Two lids of a tool box meet edge to edge with a 0.6 mm gap, and a customer's padlock with a 6 mm shackle has to hold them together. Each lid carries one of these tabs at the middle of its free edge, so that the two stand face to face with their holes in line.

The lid is 0.8 mm steel. Its first 8 mm from the edge is folded double, and the surface stays flat for about 22 mm. A carrying handle sweeps over the edge when the lid is worked, so nothing may stand more than 20 mm above the lid. The tab must resist someone tugging at the padlock. It gets the same coat as the lid, 70 µm thick. Make 100,000 a year.

A simple angle does this: a foot on the lid and an upright eye flush with its edge. It is 1.5 mm DC01, about twice the lid's thickness, because the eye takes the tugging alone. A progressive die pierces it, bends it and cuts it off.

The foot is 30 mm wide and 20 mm deep. It reaches 12 mm past the doubled edge, where two spot welds can go side by side through a single layer of lid.

The hole is 8 mm, close to 7.9 mm once coated, so a 6 mm shackle passes through both tabs even if the lids sit slightly out of line. Its centre is 9.5 mm up, which keeps its edge 3 mm, or two thicknesses, from the start of the bend, so it stays round. Above it 2.5 mm of steel remains, and the tab ends at 16 mm, under the handle's sweep. The outer corners have a 2 mm radius.

The model, in CadQuery:

```python
"""Padlock tab. An angle; the origin is under its outer corner."""

import cadquery as cq

BEND_R = 1
TAB_W, TAB_H, TAB_R = 30, 16, 2
TAB_FOOT, TAB_T = 20, 1.5
SHACKLE_D, SHACKLE_Z = 8, 9.5

tab = (
    cq.Workplane("XZ")
    .polyline([(0, 0), (TAB_FOOT, 0), (TAB_FOOT, TAB_T), (TAB_T, TAB_T), (TAB_T, TAB_H), (0, TAB_H)])
    .close()
    .extrude(TAB_W / 2, both=True)
)
tab = tab.edges(cq.selectors.NearestToPointSelector((TAB_T, 0, TAB_T))).fillet(BEND_R)
tab = tab.edges("|Y and <X and <Z").fillet(BEND_R + TAB_T)
tab = tab.edges("(|X and >Z) or (|Z and >X)").fillet(TAB_R)

shackle_hole = cq.Workplane("YZ", origin=(0, 0, SHACKLE_Z)).circle(SHACKLE_D / 2).extrude(TAB_T)
result = tab.cut(shackle_hole)
```
